Every motor for explosive atmospheres must carry its ratings and approval marks for life. The same blank goes on four motor sizes, 10,000 pieces a year.

- Place: the flat, painted rear face of a cast cover, 62 mm across on the smallest motor, with a 1.5 mm rounded edge.
- An earth screw with a 9 mm washer sits on that face, 16.3 mm to the right of the centre and 16.3 mm below it.
- Text: five lines, 2 mm high and 1 mm apart, the longest 32 mm.
- Solvent vapour, wiping, −20 °C to about 90 °C.
- The cover is sealed, so nothing may pierce it.
- People handle the motor by this end.

Solvents and wiping rule out paper and most printed films, so the plate is metal. Aluminium 5052-H32, 0.5 mm thick, resists corrosion, takes an engraved marking and lies flat on the cover. It is stamped, which suits 10,000 a year.

Five lines of text need 5 × 2 + 4 × 1 = 14 mm, and the longest is 32 mm. A blank of 36 × 16 mm leaves a margin of 2 mm at the ends and 1 mm above and below.

With its lower edge on the cover's centre line, its far corners lie 24 mm from the centre. The flat face ends at 29.5 mm, and the earth washer stays almost 12 mm below.

The plate is bonded, because rivets would pierce the sealed cover. Its corners have a 1.5 mm radius, and it is tumbled after stamping, so that no edge or burr catches a hand or a cloth.

Paint and ordinary glue alone would insulate the plate from the earthed cover. Across a gap of about 0.2 mm it would have a capacitance of some 75 pF, far above the 10 pF at most that is allowed for an unearthed metal part in explosive vapour, and wiping could charge it until it sparks. So a spot 8 mm across under its middle is joined to the cover's bare metal with electrically conductive epoxy, and ordinary glue round it holds the rest and keeps moisture out. The plate isn't anodised, because that layer would insulate too. The cover's designer is asked to mask this spot, 8 mm above the cover's centre, when the cover is painted.

CAD program (CadQuery, mm):

```python
"""Rating plate. The origin is the middle of its back, which lies 8 mm above the cover's centre; z points away from the cover."""

import cadquery as cq

PLATE = (36, 16, 0.5)  # rating plate
PLATE_R = 1.5


def make_rating_plate():
    """Bare aluminium, earthed to the cover by a spot of conductive epoxy under its middle."""
    return (
        cq.Workplane("XY")
        .box(*PLATE, centered=(True, True, False))
        .edges("|Z")
        .fillet(PLATE_R)
    )


result = make_rating_plate()
```
